A leak probe hangs over a small well in a drip pan. It is warmed slightly and notices liquid by cooling down, so draughts and fingers must be kept off. Your part holds and covers it.

Datum: x from the probe's centreline, y forward from the steel wall behind, z above the bench. The wall is 1 thick.

- Probe: a board 14 wide and 3 thick, z 12 to 25, with a tip down to z 6 that must hang at y 29.7. It goes in from below and is glued. Its height must be right within a few tenths.
- Its leads leave through an 8 hole in the wall at z 24.
- The pan's rim is at z 17 and its floor at z 7. Its rear wall takes up the first 2 in front of the steel wall; its other walls are well clear of the probe.
- Two 2.9 x 9.5 tapping screws come through the wall at x ±5.5, z 33.
- A drain hose of 9 diameter comes down beside it, its axis at x 18.1, y 20.9. Keep it from swinging away.

Water, alcohols and acetonitrile may splash on it. 1,500 a year.

Solvent splashes rule out ABS and polycarbonate, which acetonitrile attacks. PBT with 30% glass resists them and stays stiff around tapping screws. Injection moulding makes the hood and the hose guide in one.

It is a tower 25 mm wide that reaches 33 mm forward, with a sloping nose, 1.8 mm walls, and an open back and underside. Over the pan's rear wall its lower edge lies at z 17.2, 0.2 mm above the rim. From 3 mm in front of the steel wall, 1 mm clear of the pan's rear wall, the nose and side walls reach down into the pan. Their lower edge starts at z 10 and rises 3° to z 11.6 at the nose, where the two mould halves shut.

A hood that stayed above the pan's rim would leave the probe's tip bare. Its nose would end at z 18.9, about 12 mm above the pan's floor, and the lower 13 mm of the probe would hang below it, open to draughts and fingertips. The longer walls leave 3 to 5 mm above the floor. Liquid runs in through this gap, but it is too low for a fingertip, and it lies 5 mm or more below the pan's rim, out of the draught.

The probe stands against the inside of the nose. A ledge at z 25 stops its upper edge, so the height of the tip comes from the moulding and not from the person who glues it.

Two 5.6 mm bosses with 2.3 mm holes take the screws from behind the wall. Beside the tower, a 2 mm back strip and a finger 2.4 mm thick and 25 mm long form a channel. The finger touches the hose's outer side, and about 1 mm is left on the tower's side.

The part in CadQuery (millimetres):

```python
"""Sensor hood.

The probe's centreline is at x = 79 and the front of the steel wall at y = 75.
Here y runs backward, so the nose is at y = 42; z is above the bench.
"""

import cadquery as cq
from math import cos, radians, tan

WIDTH = 345
HALF = WIDTH / 2
SHUT_OFF = 3
SENSOR_Z = 6
SENSOR_H = 19
HOOD_X, HOOD_W, HOOD_WALL, HOOD_Y, HOOD_Z, HOOD_SCREWS = 79, 25, 1.8, (42, 54), (17.2, 27, 38, 50), ((73.5, 33), (84.5, 33))
SKIRT_Y, SKIRT_Z = 72, 10  # from here forward, nose and sides reach into the pan, clear of its rear wall
FUNNEL = (35, 29, 109)
FUNNEL_TURN = 22
HOSE_D = 9
HOSE_RUN = 67
CASE_Y = (75, 427)


def hood_form(inset):
    """Tower with a sloping nose, open at the back and underneath."""
    (nose, face), (low, eave, ridge, top) = HOOD_Y, HOOD_Z
    chin = SKIRT_Z + (SKIRT_Y - nose - inset) * tan(radians(SHUT_OFF))  # the lower edge rises to the nose
    profile = [(nose + inset, chin), (SKIRT_Y, SKIRT_Z), (SKIRT_Y, low), (CASE_Y[0], low), (CASE_Y[0], top), (face + inset, top), (face + inset, ridge - inset / 2), (nose + inset, eave - inset / 2)]
    return (
        cq.Workplane("XZ", origin=(HOOD_X, CASE_Y[0], (top - inset) / 2))
        .rect(HOOD_W - 2 * inset, top - inset)
        .extrude(CASE_Y[0] - nose, taper=0.6)
        .intersect(cq.Workplane("YZ").polyline(profile).close().extrude(HALF))
    )


def hood_hollow():
    # the edges of the open back and underside stay sharp
    return (
        hood_form(HOOD_WALL)
        .edges()
        .filter(lambda e: e.Center().y < SKIRT_Y - 0.1 and e.Center().z > SKIRT_Z + 3)
        .fillet(HOOD_WALL / 2)
    )


wall, edge = CASE_Y[0], HOOD_X + HOOD_W / 2
finger = FUNNEL[0] + HOSE_RUN * cos(radians(FUNNEL_TURN)) + HOSE_D / 2

bosses = (
    cq.Workplane("ZX", origin=(0, HOOD_Y[0], 0))
    .pushPoints([(z, x) for x, z in HOOD_SCREWS])
    .circle(5.6 / 2)
    .extrude(wall - HOOD_Y[0], taper=0.5)
    .intersect(hood_form(1))
)
screw_holes = (
    cq.Workplane("XZ", origin=(0, wall, 0))
    .pushPoints(HOOD_SCREWS)
    .circle(2.3 / 2)
    .extrude(22.5, taper=0.5)
)

# the sensor butts on this ledge
ledge_z = (SENSOR_Z + SENSOR_H, HOOD_Z[1])
ledge = (
    cq.Workplane("ZX", origin=(HOOD_X, HOOD_Y[0] + 1, sum(ledge_z) / 2))
    .rect(ledge_z[1] - ledge_z[0], 14)
    .extrude(4, taper=0.6)
)

# channel for the hose
channel = cq.Workplane("XY", origin=(edge - 1, wall - 2, HOOD_Z[0])).box(
    finger + 1 - (edge - 1), 2, HOOD_Z[3] - 0.1 - HOOD_Z[0], centered=False
)
lip = (
    cq.Workplane("XZ", origin=(finger + 2.4 / 2, wall, (HOOD_Z[0] + HOOD_Z[3]) / 2))
    .rect(2.4, HOOD_Z[3] - HOOD_Z[0])
    .extrude(25, taper=0.6)
)

hood = (
    hood_form(0)
    .cut(hood_hollow())
    .union(bosses)
    .cut(screw_holes)
    .union(ledge)
    .union(channel)
    .union(lip)
)
hood = (
    hood.edges("|Z")
    .filter(lambda e: abs(e.Center().y - (wall - 2)) < 0.05)
    .fillet(HOOD_WALL / 2)
)

result = hood
```
